- Four of these hold a pneumatic cylinder together, outside its barrel.
- Datum: the barrel's lower end. The barrel is 868 mm long and 133 mm in diameter; the rods stand on a 110 mm square.
- Below: a 45 mm thick aluminium cover with M12 threads right through. Other screws come up the same threads from below, 22 mm deep, and must not be touched.
- Above: a 50 mm thick cover with 14.5 mm holes, then a washer of 2.5 mm and an M12 nut of 10.8 mm.
- Pull: 2.2 kN each at 0.8 MPa, besides the nut's preload.
- The rod is screwed in from above and must not turn when the nut is tightened.
- The shop's lathe takes 1000 mm.
- Dry workshop, 800 a year.

The lower thread may use 45 - 22 = 23 mm of the cover. I let the rod go 21 mm in and stop it there with a shoulder, so it can't reach the screws below: 2 mm always remain. Thread lock holds it, and a 6 mm hexagon socket in the top end takes the key that drives it in and holds it against the nut.

The body is 14 mm bright C45 bar, which makes the shoulder over the M12 thread and passes the upper cover's holes. It clears the barrel by about 4 mm. The smallest section under the full pull is the 9.4 mm relief behind the lower thread: 2.2 kN over 69 mm² adds at most 32 MPa to the preload.

The top stands 17 mm above the cover, enough for washer and nut. That makes 21 + 868 + 50 + 17 = 956 mm, within the lathe's length. Zinc plating protects it.

The part in build123d (millimetres):

```python
"""Tie rod, thread lock. Its lower end is z = 0, 21 mm below the barrel's lower end."""

from build123d import *

STROKE = 800
TIE_D = 14
TIE_THREAD = 12
HEAD_H = 50
SPIGOT_L = 12
PISTON_H = 44
BARREL_L = STROKE + PISTON_H + 2 * SPIGOT_L
TIE_IN = 21
TIE_OUT = 17
TIE_THREAD_L = 26
TIE_RELIEF_D, TIE_RELIEF, TIE_KEY = 9.4, 3, 6
TIE_L = TIE_IN + BARREL_L + HEAD_H + TIE_OUT
SOCKET_DEPTH = 6
HANGING = (Align.CENTER, Align.CENTER, Align.MAX)


def half_section(outside, inside=None):
    """The section of a round piece; outside and inside are (diameter, z), from the bottom up."""
    inside = inside or [(0, outside[0][1]), (0, outside[-1][1])]
    with BuildSketch(Plane.XZ) as section:
        Polygon(*[(d / 2, z) for d, z in outside + inside[::-1]], align=None)
    return section.sketch


def key_socket(key, end):
    """A broached hexagon socket with its chip room, sunk into the face at end."""
    with BuildPart() as socket:
        with BuildSketch(Plane(end)):
            RegularPolygon(key / 2, 6, major_radius=False)
        extrude(amount=-SOCKET_DEPTH)
        with Locations(end):
            Cylinder(key / 2 - 0.05, SOCKET_DEPTH + 2, align=HANGING)
    return socket.part


TIE_NECK = TIE_L - TIE_THREAD_L - TIE_RELIEF
TIE_OUTSIDE = [(TIE_THREAD - 2, 0), (TIE_THREAD, 1), (TIE_THREAD, TIE_IN - TIE_RELIEF), (TIE_RELIEF_D, TIE_IN - TIE_RELIEF), (TIE_RELIEF_D, TIE_IN), (TIE_D, TIE_IN),
               (TIE_D, TIE_NECK - 1), (TIE_THREAD, TIE_NECK), (TIE_THREAD, TIE_L - 1), (TIE_THREAD - 2, TIE_L)]

with BuildPart() as part:
    revolve(half_section(TIE_OUTSIDE), Axis.Z)
    add(key_socket(TIE_KEY, Pos(0, 0, TIE_L)), mode=Mode.SUBTRACT)

result = part.part
```
